- Stiffens the thin floor of a bench plate washer under its lift, and holds the lift's guide rod upright.
- Datum: rod axis at the floor's top face; x across the machine, y forward.
- Rod: 12 mm diameter, standing on the floor.
- Floor: 1.5 mm stainless sheet, 347 mm deep, flat from x -77 to 179 mm. Plain M3 holes at x -66, -20, 28 and 168, y 0.
- A motor frame crosses at x 15–17 mm. Its edge is 16.5 mm above the floor, and it comes down to the floor at y 11 mm.
- Load: 100 N on the wash head puts 157 N on the lift, 64 mm sideways from the spindle that supports it. The rod passes on 157 x 0.064 = 10 N m.
- Buffer may reach it. The machine is carried by hand, so weight counts.
- 1,000 a year.

A 1.5 mm floor cannot hold a rod upright against 10 N m, so a solid bar spreads the moment across the machine. It is 20 x 16 mm aluminium 6061-T6, sawn to 250 mm, then drilled, reamed, tapped and anodised. No other shaping is needed.

The bar has 20 x 16³ / 12 = 6,800 mm⁴, against 98 mm⁴ for the whole depth of the floor. Even with aluminium's lower modulus it is about 25 times as stiff, and it weighs only 0.21 kg.

The height of 16 mm leaves 0.5 mm under the motor frame, and the width leaves 1 mm in front. The rod's hole is reamed to 12.03 mm and goes right through, so the rod is held over the full 16 mm. At that hole 8 mm of width remains: 10 N m / 340 mm³ is about 30 MPa at most.

Four M3 threads, 6 mm deep, take screws from under the floor.

Bare aluminium on a stainless floor corrodes where salty buffer stands between them, so the bar is anodised 10 µm thick and sealed after machining. That narrows the rod's hole by about 0.01 mm, to 12.02 mm, which the rod still enters.

The model, in build123d:

```python
"""Cross beam. It stiffens the floor under the lift, and holds the lift rod upright.
x and y count from the machine's corner, so the rod's axis is at x 88, y 127; z = 0 is the floor's top face."""

from build123d import *

Z = Vector(0, 0, 1)
CUT = Mode.SUBTRACT
WEB_X = 103
ROD = (WEB_X - 15, 127)
ROD_FOOT = 12
BEAM_X, BEAM_W, BEAM_H, BEAM_HOLES = (14, 264), 20, 16, [(x, ROD[1]) for x in (22, 68, 116, 256)]


def block(xs, ys, zs, mode=Mode.ADD):
    add(Solid.make_box(xs[1] - xs[0], ys[1] - ys[0], zs[1] - zs[0], Plane((xs[0], ys[0], zs[0]))), mode=mode)


def rods(d, starts, way, length, mode=Mode.ADD):
    add([Solid.make_cylinder(d / 2, length, Plane(start, z_dir=way)) for start in starts], mode=mode)


def holes(d, starts, way, length):
    rods(d, starts, way, length, CUT)


def level(points, z):
    return [(x, y, z) for x, y in points]


def about(middle, size):
    return middle - size / 2, middle + size / 2


with BuildPart() as beam:
    block(BEAM_X, about(ROD[1], BEAM_W), (0, BEAM_H))
    holes(ROD_FOOT + 0.03, level([ROD], 0), Z, BEAM_H)  # as reamed; anodising narrows it by 0.01
    holes(3, level(BEAM_HOLES, 0), Z, 6)

result = beam.part
```
